Each tail boom of an uncrewed aircraft plugs into the wing and must come out again for transport. Design the socket that stays in the wing. All distances are from its open mouth.

1. Boom: carbon tube, 30 mm outside, with its end 170 mm in.
2. An M4 screw enters from one side, 152 mm in, and threads into the aluminium fitting that forms the boom's last 26 mm.
3. Behind the boom's end sits a 6 mm plate with the electrical connector. It is 30 mm across, with two ears 4.8 mm wide that reach out to 32.8 mm across, 6 mm off the axis on the side away from the screw. It may fit one way round only.
4. The wing's saddle holds the socket from 76 mm inward, in a bore of 33.3 mm. The first 76 mm stand free behind the wing and are visible.
5. Tail load: 60 N across the boom, 1,035 mm behind the mouth.
6. Outdoors, repeated assembly by hand. 200 pieces a year.

A carbon boom that is pushed in and out needs a smooth, hard bore, and the socket has to stay thin to fit the saddle. Turned 6061-T6 tube gives both once it is anodised, and paint covers the part that shows. Paint alone would leave the bore bare: in the wet, bare aluminium corrodes against carbon, and the oxide can jam the boom. So the piece is anodised all over after machining, about 15 µm thick, and then painted only on the outside of its first 75 mm, with the bore masked. The anodising takes less than 0.02 mm off the bore.

The bore is 30.2 mm, a sliding fit on the boom, with a chamfered mouth to lead it in. Outside, 33 mm leaves 0.15 mm of glue all round in the saddle. The first 75 mm are 34 mm across, so a small shoulder stops the socket within 0.7 mm of its depth.

At the saddle's edge the tail load makes 60 × 1,111 = 67 N m. Even if the socket carried it alone, its section modulus of 1,053 mm³ gives 64 MPa, far below yield.

The piece is 176 mm long, which holds the boom's 170 mm and the plate. A 5 mm notch, 6 mm deep and 6 mm off centre, takes the plate's ears, so the connector can't be turned round. The 4.5 mm screw hole goes through one wall only.

The part in CadQuery (millimetres):

```python
"""Wing socket. Its painted end is the sleeve behind the trailing edge. Anodised all over before painting; no paint in the bore."""

import cadquery as cq

PLY_THICK = 6
CHORD = 410
BOOM_D = 30
BOOM_PLAY = 0.2
SLEEVE_D, SLEEVE_END_Y, SOCKET_D, WING_SOCKET_L = 34, -485, 33, 176
END_SCREW = 18
SOCKET_NOTCH = (-6, 5)   # across a socket's end, off its middle: x, width


def turned(*profile):
    """A piece round Z, from its half section as (radius, z)."""
    return cq.Workplane("XZ").polyline(profile).close().revolve(360, (0, 0, 0), (0, 1, 0))


def cross_drilled(part, z, d):
    """With a hole from the +X side."""
    return part.cut(cq.Workplane("YZ", origin=(0, 0, z)).circle(d / 2).extrude(30))


R_BOOM = (BOOM_D + BOOM_PLAY) / 2   # the bore for a bought tube
SLEEVE_L = -CHORD - SLEEVE_END_Y
WING_SOCKET = [(R_BOOM + 0.6, 0), (SLEEVE_D / 2 - 0.3, 0), (SLEEVE_D / 2, 0.3), (SLEEVE_D / 2, SLEEVE_L), (SOCKET_D / 2, SLEEVE_L + 0.5),
               (SOCKET_D / 2, WING_SOCKET_L - 0.5), (SOCKET_D / 2 - 0.5, WING_SOCKET_L), (R_BOOM, WING_SOCKET_L), (R_BOOM, 0.6)]

blank = cross_drilled(turned(*WING_SOCKET), WING_SOCKET_L - PLY_THICK - END_SCREW, 4.5)
notch = (
    cq.Workplane("XY", origin=(SOCKET_NOTCH[0], 0, WING_SOCKET_L - PLY_THICK))
    .box(SOCKET_NOTCH[1], 2 * SOCKET_D, PLY_THICK, centered=(True, True, False))
)

result = blank.cut(notch)
```
